- Leads about 10 W from an electronics tray into the wall of a water-cooled tube.
- Datum: tube axis, with y sideways and z up; x from the bar's own middle. Sizes in mm.
- Tray: 2 mm aluminium sheet, top at z 0, edge at y 65.5. Two M3 nuts under it at x ±35, y 55.
- Tube: bore radius 70. It slides along x over the finished tray.
- A soft thermal pad, 90 × 12 × 1.5 and 3 W/m K, goes between bar and tube and should be lightly squeezed. It sticks to the bar, and its slip film faces the tube.
- A cable mount on the tray reaches out to y 50.
- Dry air; 160 a year.

Heat has to cross from a flat tray to a round wall, and the pad is the poorest conductor on the way. The bar therefore gives the pad its full 90 × 12 face: 10 W through 1.3 mm at 3 W/m K loses 0.0013 / (3 × 0.00108) × 10 = 4 K.

I saw it from 6061, which conducts well and needs no finish in dry air. It is 12 high and starts at y 51.5, clear of the cable mount.

The outer face leans 5°, parallel to the tube's wall at that height. Its middle stands 1.3 from the bore and its edges about 1.0, so the 1.5 pad touches everywhere but still lets the tube slide on. A square face would pinch the pad at its top edge and leave it slack at the bottom.

Screws through two 3.4 holes, 70 apart, press the bar onto the tray.

The part in FreeCAD (millimetres):

```python
"""Heat bar."""

import math
import FreeCAD as App
import Part
from FreeCAD import Vector

SEAL_R = 70
CLEAR = {2: 2.4, 3: 3.4, 4: 4.5, 5: 5.5}  # clearance holes
DECK_SCREW_Y = 55
BAR_L, BAR_H, BAR_Y, BAR_SCREWS = 90, 12, 51.5, (-35, 35)  # length, height, inner side, and the screws' places along it
GAP_PAD_ROOM = 1.3


def radial(x, clock, radius=0):
    """The place at a station and clock angle, with Z outward."""
    turn = App.Rotation(Vector(1, 0, 0), clock)
    return App.Placement(Vector(x, 0, 0) + turn.multVec(Vector(0, 0, radius)), turn)


def drill_holes(shape, places, d, depth):
    return shape.cut([Part.makeCylinder(d / 2, depth, place, Vector(0, 0, -1)) for place in places])


def bar_face(level):
    """The sloped face of a heat bar that stands on the +Y side at that height, with Z toward the tube."""
    radius = SEAL_R - GAP_PAD_ROOM
    return radial(0, -math.degrees(math.acos((level + BAR_H / 2) / radius)), radius)


def bar_corners(level):
    _, y, z = bar_face(level).Base
    lean = BAR_H / 2 * z / y
    return [(BAR_Y, level), (y + lean, level), (y - lean, level + BAR_H), (BAR_Y, level + BAR_H)]


def bar_screws(height):
    return [Vector(x, DECK_SCREW_Y, height) for x in BAR_SCREWS]


level = 0

corners = [Vector(-BAR_L / 2, y, z) for y, z in bar_corners(level)]
profile = Part.Face(Part.makePolygon(corners + corners[:1]))
bar = profile.extrude(Vector(BAR_L, 0, 0))
bar = drill_holes(bar, bar_screws(level + BAR_H), CLEAR[3], BAR_H)

result = bar
Part.show(result)
```
